A cover on a driven roller loosens dirt from a pool floor and throws it towards an inlet. Two rollers lie end to end in each robot. Datum: the roller's middle, on its axis.
1. The roller measures 53.0 mm across at z ±61.3 and tapers to 51.8 mm in the middle. Flanges of 61 mm stand just beyond.
2. A slot along it is 4.6 mm wide at the ends and 5.8 mm in the middle. The wall there is 3.3 to 2.1 mm thick.
3. The floor lies 47.2 mm below the axis, and a fixed shell passes at radius 48.7 mm. Behind the roller a fixed wall passes at 48.4 mm.
4. It turns at 69 rpm with about 0.4 N m; a jam may reach 2 N m.
5. It must be replaceable without glue or tools, and must not scratch a liner.
6. Pool water. 40,000 a year.

A soft cover that comes off without tools suggests a slit sleeve. TPE is injection moulded with the sleeve, 24 fins and the fastening in one piece.

The slit's two edges carry barbs that hook behind the roller's slot. The bore is about 1.4 % smaller than the roller, so the sleeve also grips. In a jam, 2 N m at 26 mm is 77 N. One barb's stem, at least 1.7 mm thick over 122.6 mm, takes that with 0.4 MPa.

The mould parts in the middle, so everything but the slit is drafted from there. Fin tips are 2.8 mm thick in the middle and 1.6 mm at the ends, and the bore follows the roller's taper. As moulded, the tips reach 47.5 mm in the middle and 46.9 mm at the ends. Sprung on the roller they gain about 0.3 mm, just enough to touch the floor up to their rounded ends and still clear the shell by 0.9 mm and the wall behind by 0.6 mm.

One fin beside the slit is parted into three tabs. The two gaps lie across the mould's draw, so each needs a slide that draws outwards.

The model, in CadQuery:

```python
"""Brush sheet. The finned sheet as moulded, with its seam between two fins. Barbs on both edges hook in the roller's slot."""

import math
import cadquery as cq

GRIP_FIT = 0.975  # the bore's mean radius over the roller's radius at its ends
BRUSH_R, BRUSH_IN, BRUSH_OUT, FINS = 47.5, 4, 131, 24  # the soft fins' tips sweep the floor on which the tracks stand
FIN_ROOT, FIN_TIP = 2.6, 1.6
TAB_PITCH = 42
TAB_GAP = (18, 7)
CORE_R = 26.5
SHEET = 3
BRUSH_DRAFT = 0.55


def tan(angle):
    return math.tan(math.radians(angle))


def both_sides(half):
    """A symmetric outline from its half at positive x."""
    return [*half, *((-x, y) for x, y in reversed(half) if x)]


def tab_gaps():
    """What parts the fin beside the seam into three tabs."""
    (width, depth), far = TAB_GAP, BRUSH_R + 10
    gap = (
        cq.Workplane("XZ", origin=(0, -2, 0))
        .polyline([(BRUSH_R - depth, -width / 2), (far, -width / 2 - 1), (far, width / 2 + 1), (BRUSH_R - depth, width / 2)])
        .close()
        .extrude(7)
    )
    return [gap.translate((0, 0, z)) for z in (-TAB_PITCH / 2, TAB_PITCH / 2)]


half, back = (BRUSH_OUT - BRUSH_IN) / 2 - 2.2, CORE_R + SHEET
lean, bore = half * tan(BRUSH_DRAFT), CORE_R * GRIP_FIT


def tapered(middle, end):
    return cq.Workplane("XY").polyline(middle).close().workplane(offset=half).polyline(end).close().loft(ruled=True)


def blade(extra):
    return [(u, v) for v, u in both_sides([(FIN_ROOT / 2 + extra, back - 2), (FIN_TIP / 2 + extra, BRUSH_R + 0.1)])]


def barb(extra):
    return [(CORE_R - depth, v) for v, depth in both_sides([(2.3 + extra, -1), (2.3 + extra, 4 - extra), (3.6 + extra, 4 - extra), (2 + extra, 7 + extra)])]


side = (
    cq.Workplane("XZ", origin=(0, 3, 0))
    .polyline([(0, 0), (BRUSH_R, 0), (BRUSH_R - lean, half - 2), (back + 2, half), (0, half)])
    .close()
    .extrude(6)
    .edges("|Y")
    .edges(">>X[-2]")
    .fillet(5)
)
fin = tapered(blade(lean), blade(0)).intersect(side)

sheet = (
    cq.Workplane("XZ")
    .polyline([(bore - lean / 2, 0), (back, 0), (back - lean, half), (bore + lean / 2, half)])
    .close()
    .revolve(360, (0, 0, 0), (0, 1, 0))
    .union(tapered(barb(lean), barb(0)))
)
for k in range(FINS):
    sheet = sheet.union(fin.rotate((0, 0, 0), (0, 0, 1), (180 + 360 * k) / FINS))

seam = cq.Workplane("XY").box(back + 10 - CORE_R, 1.2, half + 1, centered=(False, True, False)).translate((CORE_R - 9, 0, -1))
sheet = sheet.cut(seam)
sheet = sheet.union(sheet.mirror("XY"))
for gap in tab_gaps():
    sheet = sheet.cut(gap)

result = sheet
```
